Holds and turns the bit of a hand drill. Datum: the front face of the frame's nose.

- **Bits:** square shanks tapering 1:8, 5 to 6 mm across the end, held over at least 20 mm. They go in by hand, and a stuck one should be drivable from behind.
- **Nose:** 20 mm across; 10 mm reamed bore, 15 mm long, with a 0.5 mm chamfer in front.
- **Rear bearing:** 8 mm reamed blind bore, from 43 to 58 mm behind the datum.
- **Pinion:** 10 mm bore, from 15.2 to 34.7 mm behind; a 4 mm cross pin at 20.5 mm drives the spindle.
- **Crank knob:** sweeps to 31 mm ahead of the datum; the mouth must lie at least 25 mm further forward.
- **Loads:** 200 N of push onto the nose; 2.8 N·m with the bit jammed.
- 400 a year, oiled.

A blind square taper is slow to machine, so the spindle is investment cast in C45 with its socket, then turned on the bearing surfaces and blackened.

The square is 8.8 mm at the mouth and 32.5 mm deep. A 6 mm shank end seats at 22 mm and a 5 mm end at 30 mm, so neither bottoms. The socket's outside is 15.5 mm, which leaves 1.5 mm at the corners. A notch 11.5 mm long opens its inner end for a drift. It starts 21 mm from the mouth, so that it reaches every shank end from 5 to 6 mm; a 4 mm notch would start 6 mm behind a 6 mm end and reach only ends up to 5.2 mm. The whole square ahead of it holds the bit over 21 mm.

The mouth lies 62 mm ahead of the nose. The 10.5 mm neck sees 12 MPa of shear when jammed, and the open wall beside the notch about 25 MPa, which is little for C45. A 19 mm collar spreads the push at about 1.3 N/mm².

Journal and tail are 9.96 and 7.96 mm, for 0.04 mm of clearance. The tail ends 2 mm short of its bore's floor, so the collar takes all the push.

CAD program (FreeCAD, mm):

```python
"""Spindle, built along +Z from its mouth at z = 0; the brief's datum, the nose's front face, is at z = 62.

MOUTH, NOSE_FRONT, REAR_FACE, REAR_FLOOR and PIN_AT count from the crank's axis, 67 mm behind that datum.
"""

import FreeCAD as App
import Part
from FreeCAD import Vector

MOUTH = -129
NOSE_FRONT = -67
REAR_FACE, REAR_FLOOR = -24, -9  # rear bearing
RUNNING = 0.04
EDGE = 0.5  # rounding of turned edges
SOCKET_D, SOCKET_LENGTH, NECK_D, NECK_LENGTH, COLLAR_FRONT_D, COLLAR_BACK_D = 15.5, 36, 10.5, 8.5, 16.5, 19
JOURNAL_D, TAIL_D = 10, 8
SQUARE, SQUARE_DEPTH, SQUARE_TAPER = 8.8, 32.5, 1 / 8  # wedges the 1:8 square taper shank of brace bits, 5 to 6 across its end
NOTCH_WIDTH, NOTCH_FLOOR = 11.5, 1.5  # opens the square's end from the far side, to drive a bit out; a 6 mm end seats 22.4 deep
PIN_D = 4
PIN_AT = -46.5
PIN_ANGLE = 30
THRUST_FACE = NOSE_FRONT - MOUTH
SPINDLE_LENGTH = REAR_FLOOR - 2 - MOUTH


def socket_room(start=0):
    """The square taper, from that depth on, and the notch across its end."""
    sections = []
    for depth in (start, SQUARE_DEPTH):
        half = (SQUARE - depth * SQUARE_TAPER) / 2
        corners = [(-half, -half), (half, -half), (half, half), (-half, half), (-half, -half)]
        sections.append(Part.makePolygon([Vector(x, y, depth) for x, y in corners]))
    square = Part.makeLoft(sections, True)
    notch = Part.makeBox(
        SOCKET_D, 2 * SOCKET_D, NOTCH_WIDTH, Vector(NOTCH_FLOOR, -SOCKET_D, SQUARE_DEPTH - NOTCH_WIDTH)
    )
    return square, notch


journal, tail = (JOURNAL_D - RUNNING) / 2, (TAIL_D - RUNNING) / 2
collar, step = SOCKET_LENGTH + NECK_LENGTH, REAR_FACE - 3 - MOUTH
profile = [(0, 0), (SOCKET_D / 2, 0), (SOCKET_D / 2, SOCKET_LENGTH), (NECK_D / 2, SOCKET_LENGTH), (NECK_D / 2, collar),
           (COLLAR_FRONT_D / 2, collar), (COLLAR_BACK_D / 2, THRUST_FACE), (journal, THRUST_FACE), (journal, step - 1),
           (tail, step), (tail, SPINDLE_LENGTH), (0, SPINDLE_LENGTH), (0, 0)]
spindle = Part.Face(Part.makePolygon([Vector(x, 0, z) for x, z in profile])).revolve(
    Vector(0, 0, 0), Vector(0, 0, 1), 360
)
# the outer edges of socket and collar, and the tail's end
turned_edges = [
    e for e in spindle.Edges
    if isinstance(e.Curve, Part.Circle)
    and (e.Curve.Radius > NECK_D / 2 + 1 or e.Curve.Center.z > SPINDLE_LENGTH - 1)
]
spindle = spindle.makeFillet(EDGE, turned_edges)

square, notch = socket_room()
pin_hole = Part.makeCylinder(
    PIN_D / 2, 2 * JOURNAL_D, Vector(-JOURNAL_D, 0, PIN_AT - MOUTH), Vector(1, 0, 0)
).rotated(Vector(0, 0, 0), Vector(0, 0, 1), -PIN_ANGLE)

result = spindle.cut(square).cut(notch).cut(pin_hole)
Part.show(result)
```
